Please design the centre column of an instrument tripod. Heights are from its lower end.

- **Top:** it stands in a 60.1 mm socket, 50 mm deep, whose floor is at 417 mm. Three M8 set screws press on it at 385 mm.
- **Collar:** a 34 mm high collar with a 60.2 mm bore slides on it and spreads the legs. An end cap stops it below. Above, an 8 × 65 mm cross pin at 140 mm stops it, standing out 5.5 mm at one end.
- **Bracket:** a 60.2 mm clamp ring sits from 195 to 227 mm and carries 2.9 kg.
- **Air probe:** an M3 stud at 295 mm, 40° anticlockwise from that end.

With the legs spread, the struts pull the collar down with up to 300 N. With them folded, a 50 N squeeze on a leg drives it against the pin with 1,000 N. It gets splashed. We build 500 a year.

The struts' pull hardly matters to this part: 300 N over the tube's 537 mm² is 0.6 MPa. The collar's stop and the fits decide it.

I use 6063-T6 tube, 62 mm outside with a 4 mm wall, sawn to 417 mm. The outside is turned to 60 mm, which leaves a 3 mm wall, because tube as supplied varies by more than the 0.1 mm of play in the socket. The same diameter leaves the collar and bracket 0.2 mm until they are clamped. Anodising gives the collar a hard surface to slide on.

The stop pin goes through both walls, in holes 0.02 mm under its size. The collar meets it at one end, so the near wall takes 1,000 N × 61 / 57 = 1,070 N, or 45 MPa on 3 × 8 mm. The far wall keeps the pin from tilting.

The probe's hole takes the M3 stud and goes through one wall only. There is no other machining.

CAD program (CadQuery, mm):

```python
"""Column."""

import math
import cadquery as cq

TIGHT = 0.02  # interference of a pressed pin or ring
SPLAY_FOLDED = 2
HINGE_R = 70
HINGE_Z = 855
COLUMN_D, COLUMN_WALL, COLUMN_Z, COLUMN_L = 60, 3, 455, 417
PROBE_TURN = 70
PROBE_Z = 750
COLLAR_HIGH = 23
COLLAR_PIN_R = 50
COLLAR_STOP, COLLAR_STOP_TURN = (8, 65), -60  # a pin through both walls, as the folded struts multiply a hand's force by twenty
STRUT_L = 306
EAR_AT, EAR_Y = 592, 28


def ear_place(splay):
    """Radius and height of a strut's lower pin."""
    a = math.radians(splay)
    return HINGE_R + EAR_AT * math.sin(a) - EAR_Y * math.cos(a), HINGE_Z - EAR_AT * math.cos(a) - EAR_Y * math.sin(a)


def collar_height(splay):
    r, z = ear_place(splay)
    return z + math.sqrt(STRUT_L**2 - (r - COLLAR_PIN_R) ** 2)


COLLAR_STOP_Z = collar_height(SPLAY_FOLDED) + COLLAR_HIGH + COLLAR_STOP[0] / 2

# on the column's right, toward the back
collar_stop_hole = (
    cq.Workplane("XZ", origin=(0, 0, COLLAR_STOP_Z - COLUMN_Z))
    .circle((COLLAR_STOP[0] - TIGHT) / 2)
    .extrude(COLUMN_D, both=True)
    .rotate((0, 0, 0), (0, 0, 1), COLLAR_STOP_TURN)
)

probe_clip_hole = (
    cq.Workplane("YZ", origin=(0, 0, PROBE_Z - COLUMN_Z))
    .circle(3 / 2)
    .extrude(COLUMN_D)
    .rotate((0, 0, 0), (0, 0, 1), PROBE_TURN)
)

column = (
    cq.Workplane("XY")
    .circle(COLUMN_D / 2)
    .circle(COLUMN_D / 2 - COLUMN_WALL)
    .extrude(COLUMN_L)
    .cut(collar_stop_hole)
    .cut(probe_clip_hole)
)

result = column
```
